Please design the swivelling body of the rear caster on a 1 kg floor robot. Heights are from the floor, on the swivel's axis.

It turns on two ball bearings, 4 × 9 × 4 mm. They run on a shoulder screw that comes up from below: shoulder 4 mm across and 10 long, from 14.7 to 24.7, head 7 across and 3 high under it. A fixed washer at 24.7 bears on the upper inner ring.

Two rollers, 30 mm across and 5 wide, go on a 4 mm steel pin at height 15, one on each side. The pin has 23.4 mm between its head and its clip. All of it must swing round freely in a well of 28.5 mm radius with its roof at 32, and follow whichever way the robot drives.

In the worst case the rollers carry 40 N. Hair and dust are normal. 30,000 a year.

The fork must hold two bearings and a pin by press fit for years, so I choose acetal: it is tough, creeps little and takes up hardly any water. It is injection-moulded, with a side pin for the roller pin's bore.

A barrel holds the bearings, one from each end, against a 1.7 mm lip. The stack is 4 + 1.7 + 4 = 9.7 mm, which leaves 0.3 mm of play on the 10 mm shoulder. The upper bearing rests on the lip, so weight goes straight into it.

The pin lies 9 mm behind the swivel. The rollers then sweep a radius of about 26 mm; a 13 mm trail would reach 29.7 and hit the well. With 40 N on one roller, 12.7 mm off the swivel's axis, each bearing sees 40 × 12.7 / 5.7 = 89 N sideways, and a gusset ties the pin's tube to the barrel.

The tube is 12.6 mm wide, which leaves 0.8 mm for the two rollers to float. Its bore is 3.94 mm, so the pin stays put and the rollers turn.

The part in FreeCAD (millimetres):

```python
"""Caster fork. A barrel for the two bearings, and the wheels' axle tube behind it."""

import math
import FreeCAD as App
import Part
from FreeCAD import Vector

DRAFT = 1.0
RIB_DRAFT = 0.6
EDGE = 0.3
TRAIL = 9
ROLLER_R = 15
SWIVEL_D = 9
SWIVEL_W = 4
FORK_W = 12.6
FORK_LIP = 1.7
SWIVEL_ZS = ROLLER_R, ROLLER_R + SWIVEL_W + FORK_LIP
FORK_TOP = SWIVEL_ZS[1] + SWIVEL_W
AXLE_D = 4


def tan(degrees):
    return math.tan(math.radians(degrees))


def post(d, tip, root, at=(0, 0), draft=RIB_DRAFT):
    """A round post along z, d across at its tip and drafted toward its root; a negative draft narrows it toward its root, as on the barrel."""
    length = abs(root - tip)
    return Part.makeCone(d / 2, d / 2 + length * tan(draft), length, Vector(*at, tip), Vector(0, 0, root - tip))


def rib(long, wide, tip, root, at=(0, 0), draft=RIB_DRAFT):
    """A drafted rib along z, long (x) by wide (y) at its tip."""
    grow = 2 * abs(root - tip) * tan(draft)
    wires = []
    for g, z in ((0, tip), (grow, root)):
        x, y = (long + g) / 2, (wide + g) / 2
        corners = [(-x, -y), (x, -y), (x, y), (-x, y), (-x, -y)]
        wires.append(Part.makePolygon([Vector(at[0] + cx, at[1] + cy, z) for cx, cy in corners]))
    return Part.makeLoft(wires, True, True)


def turned(*points):
    """A body of revolution about z through (radius, z) points."""
    profile = Part.makePolygon([Vector(r, 0, z) for r, z in points + points[:1]])
    return Part.Face(profile).revolve(Vector(0, 0, 0), Vector(0, 0, 1), 360)


r, lip, (low, high) = SWIVEL_D / 2 - 0.02, SWIVEL_D / 2 - 0.75, SWIVEL_ZS

# web, sloped off at 45 degrees behind the barrel
web = rib(TRAIL - r + 2, 2, FORK_TOP, low + 1, ((TRAIL + r + 2) / 2, 0), DRAFT)
x, z = FORK_W / 2, FORK_TOP - 1
slope = Part.makePolygon([Vector(x - 2, -2, z + 2), Vector(x + 8, -2, z - 8), Vector(x + 8, -2, z + 2), Vector(x - 2, -2, z + 2)])
web = web.cut(Part.Face(slope).extrude(Vector(0, 4, 0)))

# axle tube and its plate, overlong, then trimmed to the drafted sides
length = FORK_W + 2
tube = Part.makeCylinder(AXLE_D, length, Vector(TRAIL, -length / 2, low), Vector(0, 1, 0))
plate = Part.makeBox(TRAIL, length, 2.5, Vector(0, -length / 2, low))
sides = rib(40, FORK_W, low, low + 6, draft=-DRAFT).fuse(rib(40, FORK_W, low, low - 6, draft=-DRAFT))
fork = tube.fuse(plate).removeSplitter().common(sides)

barrel = post(FORK_W - 0.1, low, FORK_TOP, draft=-RIB_DRAFT)
fork = fork.fuse([barrel, web]).removeSplitter()

# bearing seats and axle hole
fork = fork.cut(turned((0, low), (r + EDGE, low), (r, low + EDGE), (r, low + SWIVEL_W), (lip, low + SWIVEL_W), (lip, high), (r, high), (r, FORK_TOP - EDGE), (r + EDGE, FORK_TOP), (0, FORK_TOP)))
fork = fork.cut(Part.makeCylinder(AXLE_D / 2 - 0.03, length, Vector(TRAIL, -length / 2, low), Vector(0, 1, 0)))

result = fork.removeSplitter()
Part.show(result)
```
